The lid of a barn cleaning robot overhangs its body at the sides and front. One of these on each side wall supports the overhang near the front corner, so that a cow can step there.

Datum: the wall's outer face and the shut lid's underside.

- It must bear on the lid's underside as near the lid's skirt as is safe; the skirt's inner face is 109 mm from the wall.
- A rubber seal sits on the wall's edge, stands 3 mm out from it, and reaches 23 mm below the lid's underside. Nothing may touch it.
- The skirt's lower edge is 95 mm below the lid's underside.
- Load: 4,200 N down, anywhere on the bearing face (3,000 N on the corner, with the lid levering against its rear hinge).
- Wet, dirty, −15 to 40 °C.
- 240 a year.

The support has to start below the seal and end level with the lid, so it becomes a cranked arm. Its root meets the wall from 32 to 95 mm down, 9 mm under the seal and no lower than the skirt, which hides it. The arm then climbs to a land 35 mm wide, ending 100 mm out and 9 mm short of the skirt.

Cut by laser from 12 mm S355, it is one flat piece on edge, deep in the direction of the load. With 4,200 N on the outer end, the 63 mm root sees 420 N m, or about 53 MPa. The arm's neck is 45 mm deep and fares much the same. The inner corner has a 20 mm radius, because that is where the arm is pulled open. Tumbling takes off the sharp edges.

The model, in OpenSCAD:

```openscad
// Front rest. Bears the lid's overhang close to the skirt. The wall is x = 0, and the lid's underside y = 0.

$fn = 96;

FRONT_REST_L = 100;
FRONT_REST_LAND = 35;
FRONT_REST_T = 12;
FRONT_REST_H = 95;
FRONT_REST_DIP = 32;  // its root passes under the seal

function xy(p) = [p[0], p[1]];
function unit(v) = v / norm(v);

// The arc of radius r that rounds corner p, from the side of a to the side of b.
function rounded(a, p, b, r) =
    let (
        u = unit(a - p),
        v = unit(b - p),
        w = unit(u + v),
        half = acos(u * v) / 2,
        centre = p + w * r / sin(half),
        middle = atan2(-w[1], -w[0]),
        sweep = sign(cross(-w, u)) * (90 - half),
        n = ceil($fn * (90 - half) / 180)
    )
    [for (i = [0 : n])
        let (t = middle + sweep * (1 - 2 * i / n))
        centre + r * [cos(t), sin(t)]];

// A polygon; a third number rounds that corner.
module outline(points) {
    n = len(points);
    polygon([
        for (i = [0 : n - 1])
            let (p = points[i])
            each len(p) == 3
                ? rounded(xy(points[(i + n - 1) % n]), xy(p), xy(points[(i + 1) % n]), p[2])
                : [p]
    ]);
}

land = FRONT_REST_L - FRONT_REST_LAND;

linear_extrude(height = FRONT_REST_T, center = true)
    outline([
        [0, -FRONT_REST_H],
        [30, -FRONT_REST_H, 20],
        [FRONT_REST_L, -FRONT_REST_DIP, 20],
        [FRONT_REST_L, 0, 4],
        [land, 0, 4],
        [land - FRONT_REST_DIP, -FRONT_REST_DIP, 20],
        [0, -FRONT_REST_DIP]
    ]);
```
